- Gives a plastic door latch on a drone's cargo box a fixed axle, and stops it from being clamped tight.
- Datum: the outer face of the door post, a 1 mm aluminium sheet.
- The latch's hub is 14 mm high with a 10.2 mm bore, and turns through 320° by hand.
- A curved spring washer, 10.5 mm inside and 18 mm outside, lies on the hub. It must be held at 0.8 mm high, where it presses with 30 N.
- An M5 x 20 button screw, with a head 9.5 mm across, goes through the axle into an M5 nut set in the post. The nut's shank fills a 6.4 mm hole.
- The screw must be fully tightened without changing the latch's friction.
- Rain and dust.
- 200 a year.

The screw has to be tight and the latch has to turn, so the bush takes the screw's clamping force and leaves the latch only the spring's. It is turned from 6061-T6 in one piece and anodised.

The body is 10 mm across, 0.2 mm less than the latch's bore. It measures 14.8 mm from the post to the flange: 14 mm for the hub and 0.8 mm for the spring washer. That length and the hub's height set the 30 N, however hard the screw is drawn, so the bush is faced to length.

The flange is 18 mm across, as wide as the washer, and 1.5 mm thick. The bore is 5.5 mm for the M5 screw. Around the nut's 6.4 mm shank, the foot still bears on the sheet. At 16.3 mm overall, the bush leaves 3.7 mm of the screw for post and nut.

The part in CadQuery (millimetres):

```python
"""Latch bush. The screw clamps it hard on the post; its flange sets the spring washer."""

import cadquery as cq

CLEAR = {3: 3.4, 4: 4.5, 5: 5.5, 6: 6.6}  # clearance holes, ISO 273 medium
LATCH_H = 14
LATCH_BUSH_D = 10
LATCH_FLANGE = (18, 1.5)
WAVE_GAP = 0.8

LATCH_BUSH_L = LATCH_H + WAVE_GAP + LATCH_FLANGE[1]

bush = (
    cq.Workplane("XY")
    .circle(LATCH_BUSH_D / 2)
    .extrude(LATCH_H + WAVE_GAP)
    .faces("<Z")
    .chamfer(0.3)
    .faces(">Z")
    .workplane()
    .circle(LATCH_FLANGE[0] / 2)
    .extrude(LATCH_FLANGE[1])
    .faces(">Z")
    .workplane()
    .hole(CLEAR[5])
)

result = bush
```
